A filter press's lower shuttle carries its plate nest on two side pieces that straddle a fixed waste tray. One part, turned round, serves both sides. Datum: rail centreline (x outwards), mid-length, top of the sliders; mm.

- Sliders below: 36 long, at y ±21, each with a central M3 screw from underneath.
- Nest above, at z 43: 110 long, outer edge at x 11.5, M3 screws at x 6.5, y 0 and ±50.
- A cross strap, 2 thick and 24.2 wide, joins both pieces at z 10.8. Its M3 holes are at x -3.5, y ±8, and it ends at x 0.5.
- The tray's side is at x -2, from z 16 to 42.
- Screw heads of the other shuttle pass at x 13.3.

The press loads each piece with 2,590 / 2 = 1,295 N downwards. The drive pushes the shuttle with 32 N. Waste may drip on it. 80 a year.

The piece has to reach from the sliders up to the nest through the narrow gap beside the tray. That gives an L section: a foot 19.5 mm wide over the sliders, and a wall 10.5 mm thick on its outer side. I mill it from a 6061-T6 block in two set-ups and anodise it.

The wall's inner face clears the tray by 3 mm, and its outer face clears the passing screw heads by 1.8 mm. At 43 mm high, it holds the nest 1 mm above the tray.

The foot is 10.8 mm high. Its top is the seat for the strap, and it has room for slider threads 6.5 mm deep.

The foot is 78 mm long, ending level with the sliders. Above it the wall widens at 45 degrees to the nest's 110 mm.

The wall stands 6.25 mm off the rail's centre, so 1,295 N bends it with 8,100 N mm. With the direct pressure, that is about 7 MPa.

CAD program (CadQuery, mm):

```python
"""Cheek."""

import cadquery as cq

BOTH = (1, -1)
PITCH = {3: 0.5}
FOOT_H = 16
RIM_H = 50
DECK_T = 4
RIM_TOP = FOOT_H + RIM_H
DECK = RIM_TOP + DECK_T
INNER_RAIL = 63
RAIL_FLOOR = 3.5
SLIDER_H = 12.5
CHEEK_SLIDER = 21
RIDE = DECK + RAIL_FLOOR + SLIDER_H  # underside of both carriages
DRIVE_Z = 13.5
SLED_H = 25
SLED_GAP = 0.8
TIE_SCREW = 59.5
STRAP_SCREW = 8
NEST_L = 149
NEST_W = 110
NEST_SCREW = (69.5, 50)
CHEEK_H, CHEEK_FOOT = 43, DECK + DRIVE_Z + SLED_H / 2 + SLED_GAP - RIDE


def drill(points, z, d, depth):
    """Cylinders from height z; a negative depth goes down."""
    return cq.Workplane("XY", origin=(0, 0, z)).pushPoints(points).circle(d / 2).extrude(depth)


def core(m):
    return round((m - PITCH[m]) * 20) / 20


def tap(points, z, m, depth):
    """A blind thread over its deeper core hole."""
    tip = 3 * PITCH[m] if depth > 0 else -3 * PITCH[m]
    return drill(points, z, m, depth).union(drill(points, z, core(m), depth + tip))


side = [(-39, 0), (39, 0), (39, 19), (55, 35), (55, CHEEK_H), (-55, CHEEK_H), (-55, 35), (-39, 19)]
nest_screws = [(NEST_SCREW[0] - INNER_RAIL, s * NEST_SCREW[1]) for s in (-1, 0, 1)]
slider_screws = [(0, s * CHEEK_SLIDER) for s in BOTH]
strap_screws = [(TIE_SCREW - INNER_RAIL, s * STRAP_SCREW) for s in BOTH]

result = (
    cq.Workplane("YZ")
    .workplane(offset=NEST_L / 2 - INNER_RAIL)
    .polyline(side)
    .close()
    .extrude(-19.5)
    .edges(cq.selectors.BoxSelector((-9, -40, 18), (12, 40, 20)))
    .fillet(7)
    .cut(
        cq.Workplane("XY")
        .box(9, NEST_W, CHEEK_H - CHEEK_FOOT, centered=(False, True, False))
        .translate((-8, 0, CHEEK_FOOT))
    )
    .cut(tap(nest_screws, CHEEK_H, 3, -7.5))
    .cut(tap(slider_screws, 0, 3, 6.5))
    .cut(drill(strap_screws, CHEEK_FOOT, 3, -CHEEK_FOOT))
)
```
